Three places on an optical plate need a fixed holder for a lens or a light detector, and one pattern should serve them all. Datum: the plate's top face, under the middle of the holder; z up.
- Light axis at z = 20, level.
- The optics have M12 x 1 noses, 6 mm long. One place takes a nose from each side on the same axis.
- Two M4 screws come up through the plate, 18 mm apart across the axis, and reach 6 mm above it.
- The heaviest load is under 100 g.
- No adjustment here; other mounts do the aligning.
- No bright surfaces near the beam.
- 1,200 a year.

With no adjustment and hardly any load, the holder can be a plain block. At 1,200 a year the cheap way is aluminium flat bar, sawn to length, milled to size, drilled and tapped in a jig, and anodised black against stray light. Bar 14 mm thick is not a stock size, so the blocks start from 30 x 15.

The thickness comes from the noses. Two of 6 mm from opposite sides need 12 mm, so the block is 14 mm thick and they stay 2 mm apart. One M12 x 1 thread runs right through at z = 20, which keeps both on the same axis and lets either side be used.

Width is 28 mm, which leaves 8 mm of metal on each side of the thread. The height of 31 mm leaves 5 mm above it. The two M4 threads in the foot are 7 mm deep. Their drilled ends reach z = 9.1, well below the bottom of the bore at z = 14.

The model, in build123d:

```python
"""Optic post."""

from build123d import *

BASE, TOP = (Align.CENTER, Align.CENTER, Align.MIN), (Align.CENTER, Align.CENTER, Align.MAX)
DOWN = (0, 0, -1)
FRONT = (0, -1, 0)
CUT = Mode.SUBTRACT
PITCH = {3: 0.5, 4: 0.7, 5: 0.5, 6.35: 0.907, 10: 0.75, 12: 1, 24: 1.5}  # M5, M10, M12 and M24 are fine; 6.35 is 1/4-28 UNF


def at(way, *points):
    """Places for holes and for what goes in them; way points out of the hole."""
    return [Plane(point, z_dir=way).location for point in points]


PLATE_T = 10
BEAM_Z = 20
OPTIC_T = 14
OPTIC_HOLES = at(DOWN, (-9, 0, -PLATE_T), (9, 0, -PLATE_T))
OPTIC_FRONT = at(FRONT, (0, -OPTIC_T / 2, BEAM_Z))[0]


def drill(places, d, depth):
    with Locations(*places):
        Cylinder(d / 2, depth, align=TOP, mode=CUT)


def tap(places, d, depth):
    """A blind thread, with room for the tap below it."""
    drill(places, d, depth)
    drill(places, d - PITCH[d], depth + 3 * PITCH[d])


with BuildPart() as post:
    Box(28, OPTIC_T, BEAM_Z + 11, align=BASE)
    drill([OPTIC_FRONT], 12, OPTIC_T)
    tap(OPTIC_HOLES, 4, PLATE_T + 7)

result = post.part
```
